- Covers the middle of a delivery robot's drive wheel, and must come off by hand tool to reach the axle nut.
- Datum: the tyre's middle plane and the wheel axis; distances outward, in mm.
- Rim web: from 0 to 2.5, with three 14 mm holes at radius 72, 120 degrees apart. Behind each is an 18 mm hole in the other half of the rim.
- Rim lip: outer face at 21.5, out to radius 109. The tyre starts at radius 110 and bulges to 28.
- Axle and nut reach out to 25.
- Nothing may stand more than 42 out, so that the robot keeps its width.
- Spray, stones, kerb scrapes; turns at up to 107 rpm.
- Two per robot, 60 a year.

The cover and its catches should be one piece, and 60 a year suits printing. PA12 bends without cracking, which the snaps need.

A shallow dome, 2.5 mm thick and 220 across, rises from 25.5 mm at the edge to 37 at the crown. That leaves 9.5 mm over the axle's end and 1.5 over the rim's lip.

Three hollow posts reach down to the rim's holes. Each has a shoulder that rests on the web and a hook that stands 0.8 mm over the hole's edge behind it. A 3 mm slit splits each post over most of its length, about 31 mm. The hooks lie 27 mm from its end, and the halves must bend in by 1.2 mm there, not just 0.8, before the corners of the 11 mm wide hooks pass the hole. That takes roughly 1.5 % strain, which PA12 bears, and all but closes the slit at the tips. The hooks are sloped on both sides, so the disc pushes on and can be prised off without breaking.

The model, in CadQuery:

```python
"""Hub disc."""

import cadquery as cq

RIM_T = 2.5
SNAP_COUNT, SNAP_R, SNAP_D, SNAP_HOOK, SNAP_HOOK_W = 3, 72, 14, 0.8, 11
DISC_R, DISC_EDGE, DISC_CROWN, DISC_T = 110, 25.5, 37, 2.5  # from the middle of the wheel


def make_hub_disc():
    """A plain dome; three split posts snap into the rim, and their ramps let go when it is prised off."""
    r, bore, split = SNAP_D / 2, SNAP_D / 2 - 1.8, 3
    dome = lambda drop: [(0, DISC_CROWN - drop), (DISC_R * 0.7, DISC_CROWN - drop - (DISC_CROWN - DISC_EDGE) * 0.49), (DISC_R, DISC_EDGE - drop)]
    top = DISC_CROWN - DISC_T / 2 - (DISC_CROWN - DISC_EDGE) * (SNAP_R / DISC_R) ** 2
    post = [(bore, -5.5), (r - 1, -5.5), (r + SNAP_HOOK, -1.6), (r + SNAP_HOOK, -1.1), (r - 0.25, -0.05), (r - 0.25, RIM_T + 0.1), (r + 1.2, RIM_T + 0.1),
            (r + 1.2, RIM_T + 1.5), (r, RIM_T + 3), (r, top), (bore, top)]

    outer, inner = dome(0), dome(DISC_T)
    disc = (
        cq.Workplane("XZ")
        .moveTo(*outer[0])
        .threePointArc(outer[1], outer[2])
        .lineTo(*inner[2])
        .threePointArc(inner[1], inner[0])
        .close()
        .revolve(360, (0, 0, 0), (0, 1, 0))
    )

    snap = (
        cq.Workplane("XZ")
        .polyline(post)
        .close()
        .revolve(360, (0, 0, 0), (0, 1, 0))
        .cut(cq.Workplane("XY").box(split, 2 * SNAP_D, 2 * (top - 5)))
    )
    # the hooks end where the halves can't draw them in
    for y in (-(SNAP_HOOK_W + 4) / 2, (SNAP_HOOK_W + 4) / 2):
        snap = snap.cut(cq.Workplane("XY").box(2 * SNAP_D, 4, 6).translate((0, y, -3)))

    snap = snap.translate((SNAP_R, 0, 0))
    for k in range(SNAP_COUNT):
        disc = disc.union(snap.rotate((0, 0, 0), (0, 0, 1), 360 / SNAP_COUNT * k))
    return disc


result = make_hub_disc()
```
